This plate carries two batteries in a six-armed drone and ties the arms together. Datum: hub axis and the plate's underside; x points along one arm.

- Six brackets at 60°, each with two M4 threads 114 mm out and 17 mm either side of its arm. Each arm pushes or pulls with up to 1,000 N. Upright bracket faces stand 120 mm out, with a 1.5 mm fillet at their foot.
- Arm leads rise on each arm's line, 16 mm wide, from 106 mm outward.
- Two packs side by side, each 185 to 195 × 74 to 78 × 65 mm along x, 3.9 kg together, 7.5 g in a landing. Their ends bear on 10 mm foam.
- 20 mm straps at x = ±38, passing the plate at y = ±80 in rubber grommets, which fit 26 × 5 mm slots and line them 1.2 mm thick.
- Battery sockets, 32 × 15 mm, at (0, ±95), with screws 42 mm apart.
- A plugged lead passes at (−19, −110), in a like grommet for a 14 × 7 mm slot, and a tether at (12, −111).
- It goes in from above through a 250 mm round opening. Bosses 9 mm wide narrow it to 117.5 mm from the axis on each arm's line, and to y = 120 at the tail.
- 60 a year.

One sheet does both jobs: it is a flat tie between the brackets and a floor for the packs. It is 2 mm thick. If a screw's grip failed, 500 N on a 4 mm screw would press the hole's edge with 500 / (4 × 2) = 63 MPa.

Laser cutting gives the outline, slots and six windows in one pass. Four end tabs are bent up, 34 mm high, with 3 mm reliefs beside each bend. 5052-H32 takes the 2 mm bend radius, where 6061-T6 tends to crack.

The tabs' inner faces are 102.5 mm from the middle. With 10 mm of foam, the shortest pack just touches and the longest squeezes it by half.

The edge stops 1.5 mm short of the brackets' upright faces. Notches 24 mm wide clear the rising leads, and let the plate down past the bosses on the arms' lines. The plate is tumbled, because the arm leads and the tether pass its bare edges.

The part in FreeCAD (millimetres):

```python
"""Battery tray. The upper centre plate."""

import math

import FreeCAD as App
import Part
from FreeCAD import Vector

ARMS = 6
CLEAR = {3: 3.4, 4: 4.5}  # clearance holes
STUB_R = 168
TRAY_T = 2
TRAY_SCREW_X = 114
LEG_Y = 17
FORK_GAP = 24
BRACKET_FLANGE_T = 8
BRACKET_ROOT = 1.5
DECK_CORNER = 7
TRAY_R, TRAY_W, TRAY_NOTCH_X = 123, 238, 103
TRAY_WINDOWS = [(0, 36), (66, 20)]  # x and width
TAB_Y, TAB_W, TAB_H, TAB_RELIEF, BEND_R = 45, 30, 34, 3, 2
PACK, PACK_SCATTER = (190, 76, 65), (5, 2)  # 6S 16 Ah lithium polymer, as sold within so much in length and in width
PACK_PLAY = 0.5
END_PAD = (26, 28, 10)  # soft foam, which the shortest pack just touches and the longest squeezes by half
STRAP_X = 38
STRAP_SLOT = (26, 5)
AS150 = (32, 15)
AS150_SCREWS = 42
AS150_Y = 95
GNSS_WAY, TETHER_AT, LEAD_SLOT, LEAD_LIP = (-19, -110), (12, -111), (14, 7), 1.2
SLEEVE_L = 40  # how far each arm's socket reaches into the hub; its bracket sits on the inner end
TAIL_R = STUB_R - SLEEVE_L

Z = Vector(0, 0, 1)


def spaced(count, start=0):
    return [start + 360 / count * k for k in range(count)]


def corners(x, y):
    return [(x, y), (-x, y), (-x, -y), (x, -y)]


def on_legs(x):
    """A place on each leg of every bracket."""
    spots = [App.Rotation(Z, angle).multVec(Vector(x, y, 0)) for angle in spaced(ARMS) for y in (LEG_Y, -LEG_Y)]
    return [(p.x, p.y) for p in spots]


TRAY_SCREWS = on_legs(TRAY_SCREW_X)
BRACKET_X = TAIL_R - BRACKET_FLANGE_T
TAB_X = (PACK[0] - PACK_SCATTER[0]) / 2 + END_PAD[2]  # inner face of the tray's end tabs
PACK_SIDE = PACK[1] + PACK_PLAY / 2
STRAP_Y = PACK_SIDE + PACK_SCATTER[1] + 1  # where the straps pass the tray
STRAP_SLOTS = corners(STRAP_X, STRAP_Y - LEAD_LIP + STRAP_SLOT[1] / 2)


def block(x, y, length, width, radius=0):
    """A block through the floor, centred on x and y, with its upright edges rounded."""
    box = Part.makeBox(length, width, TRAY_T, Vector(x - length / 2, y - width / 2, 0))
    if radius:
        box = box.makeFillet(radius, [e for e in box.Edges if abs(e.CenterOfMass.z - TRAY_T / 2) < 0.01])
    return box


def slot(x, y, length, width):
    """A round-ended slot along x, by its overall length."""
    r = width / 2
    a = length / 2 - r
    wire = Part.Wire([
        Part.makeLine(Vector(x - a, y - r, 0), Vector(x + a, y - r, 0)),
        Part.Arc(Vector(x + a, y - r, 0), Vector(x + a + r, y, 0), Vector(x + a, y + r, 0)).toShape(),
        Part.makeLine(Vector(x + a, y + r, 0), Vector(x - a, y + r, 0)),
        Part.Arc(Vector(x - a, y + r, 0), Vector(x - a - r, y, 0), Vector(x - a, y - r, 0)).toShape(),
    ])
    return Part.Face(wire).extrude(Vector(0, 0, TRAY_T))


def hole(x, y, diameter):
    return Part.makeCylinder(diameter / 2, TRAY_T, Vector(x, y, 0))


def tray_floor():
    """The tray between its four bends, cut back from each bracket's flange and over each arm's leads."""
    reach = BRACKET_X - BRACKET_ROOT
    corner_r = reach / math.cos(math.pi / ARMS)
    points = [
        Vector(corner_r * math.cos(math.radians(angle)), corner_r * math.sin(math.radians(angle)), 0)
        for angle in spaced(ARMS, 180 / ARMS)
    ]
    hexagon = Part.Face(Part.makePolygon(points + points[:1])).extrude(Vector(0, 0, TRAY_T))
    floor = Part.makeCylinder(TRAY_R, TRAY_T).common(hexagon)
    floor = floor.common(block(0, 0, 2 * TRAY_R, TRAY_W))

    notch = block(TRAY_NOTCH_X + TRAY_R / 2, 0, TRAY_R, FORK_GAP, DECK_CORNER)
    for angle in spaced(ARMS):
        floor = floor.cut(notch.rotated(Vector(0, 0, 0), Z, angle))
    for x, y in corners(TAB_X - BEND_R + TAB_H, TAB_Y + TAB_H / 2):
        floor = floor.cut(block(x, y, 2 * TAB_H, TAB_W + TAB_H + 2 * TAB_RELIEF))
    for way in (1, -1):
        for x, y in corners(TAB_X - BEND_R, TAB_Y + way * (TAB_W + TAB_RELIEF) / 2):
            floor = floor.cut(slot(x, y, 2 * TAB_RELIEF, TAB_RELIEF))
    floor = floor.removeSplitter()

    outer_edges = [
        e for e in floor.Edges
        if abs(e.CenterOfMass.z - TRAY_T / 2) < 0.01
        and math.hypot(e.CenterOfMass.x, e.CenterOfMass.y) > reach + 0.5
    ]
    floor = floor.makeFillet(BEND_R, outer_edges)

    openings = []
    for x, width in TRAY_WINDOWS:
        openings += [block(*spot, width, PACK[1] / 2, DECK_CORNER) for spot in set(corners(x, PACK[1] / 2))]
    for spots, size in ((STRAP_SLOTS, STRAP_SLOT), ([GNSS_WAY], LEAD_SLOT)):
        openings += [slot(*spot, *size) for spot in spots]
    openings += [block(0, y, AS150[0] + 0.6, AS150[1] + 0.6, 1) for y in (AS150_Y, -AS150_Y)]
    openings += [hole(*spot, CLEAR[3]) for spot in corners(AS150_SCREWS / 2, AS150_Y) + [TETHER_AT]]
    openings += [hole(*spot, CLEAR[4]) for spot in TRAY_SCREWS]
    return floor.cut(openings)


start, outer = TAB_X - BEND_R, BEND_R + TRAY_T


def tab(y):
    """The end tab at +x with its bend, centred on y."""
    y0 = y - TAB_W / 2
    c = math.sqrt(0.5)

    def p(x, z):
        return Vector(x, y0, z)

    wire = Part.Wire([
        Part.Arc(p(start, 0), p(start + outer * c, outer - outer * c), p(start + outer, outer)).toShape(),
        Part.makeLine(p(start + outer, outer), p(start + outer, TAB_H)),
        Part.makeLine(p(start + outer, TAB_H), p(TAB_X, TAB_H)),
        Part.makeLine(p(TAB_X, TAB_H), p(TAB_X, outer)),
        Part.Arc(p(TAB_X, outer), p(start + BEND_R * c, outer - BEND_R * c), p(start, TRAY_T)).toShape(),
        Part.makeLine(p(start, TRAY_T), p(start, 0)),
    ])
    return Part.Face(wire).extrude(Vector(0, TAB_W, 0))


tabs = [tab(TAB_Y), tab(-TAB_Y)]
tabs += [t.mirror(Vector(0, 0, 0), Vector(1, 0, 0)) for t in tabs]
tray = tray_floor().multiFuse(tabs).removeSplitter()

result = tray
Part.show(result)
```
